Please design the top of a folding bed table; we need 20,000 a year. People eat and work on it, so it meets spills, plates, bare forearms and both dry and damp air. The buyer wants a visible plant-based material and no fixings on the upper face.

Take the centre of the underside as datum. A rectangular apron, 656 x 354 mm outside with rails 12 mm thick, is glued to the underside all round. Four 6 mm dowels stand 8 mm up out of it, at 322 mm either way along the length and 128 mm either way across. Leave 1 mm beyond their ends for glue.

The usable surface must be at least 600 x 350 mm, and the outline no more than 800 x 450 mm. The apron is 48 mm high, and the folded table may be 70 mm thick. Design for 200 N on the top.

Glue all round the apron means the board must hardly change width, or it will strain the joint to the end rails. I use bamboo board of three crossed plies, which is also harder than a softwood board.

It is 12 mm thick. The dowel holes are 9 mm deep, 8 for the dowel and 1 for glue, which leaves 3 mm of wood above and a plain upper face. Folded thickness is 60 mm with the apron.

At 700 x 400 mm the top overhangs the apron by 22 mm at the ends and 23 mm at the sides. Corners are rounded to 15 mm. The upper edge has a 3 mm radius for forearms, and the lower edge 2 mm.

A CNC router drills the holes, cuts the outline and eases the lower edge from below. The board is then turned over for the upper edge. Clear lacquer seals it against spills, with the glue faces left bare.

The model, in FreeCAD:

```python
"""Top. Underside on z = 0."""

import FreeCAD as App
import Part
from FreeCAD import Vector

TOP_L = 700
TOP_W = 400
TOP_T = 12
TOP_CORNER_R = 15
TOP_EDGE_R = 3
EASE_R = 2  # lower edge
APRON_L = 656
RAIL_T = 12
DOWEL_D = 6
DOWEL_IN_TOP = 8
DOWEL_ROOM = 1  # for glue, at each end
DOWEL_PITCH = 256
TOP_HOLE_DEPTH = DOWEL_IN_TOP + DOWEL_ROOM
DOWEL_AT = [-DOWEL_PITCH / 2, DOWEL_PITCH / 2]
DOWEL_PLACES = [(end * (APRON_L - RAIL_T) / 2, y) for end in (-1, 1) for y in DOWEL_AT]

top = Part.makeBox(TOP_L, TOP_W, TOP_T, Vector(-TOP_L / 2, -TOP_W / 2, 0))
corners = [e for e in top.Edges if e.BoundBox.ZLength > TOP_T / 2]
top = top.makeFillet(TOP_CORNER_R, corners)
upper_edges = [e for e in top.Edges if e.BoundBox.ZMin > TOP_T - 0.01]
top = top.makeFillet(TOP_EDGE_R, upper_edges)
lower_edges = [e for e in top.Edges if e.BoundBox.ZMax < 0.01]
top = top.makeFillet(EASE_R, lower_edges)

dowel_holes = [
    Part.makeCylinder(DOWEL_D / 2, TOP_HOLE_DEPTH, Vector(x, y, 0))
    for x, y in DOWEL_PLACES
]

result = top.cut(dowel_holes)
Part.show(result)
```
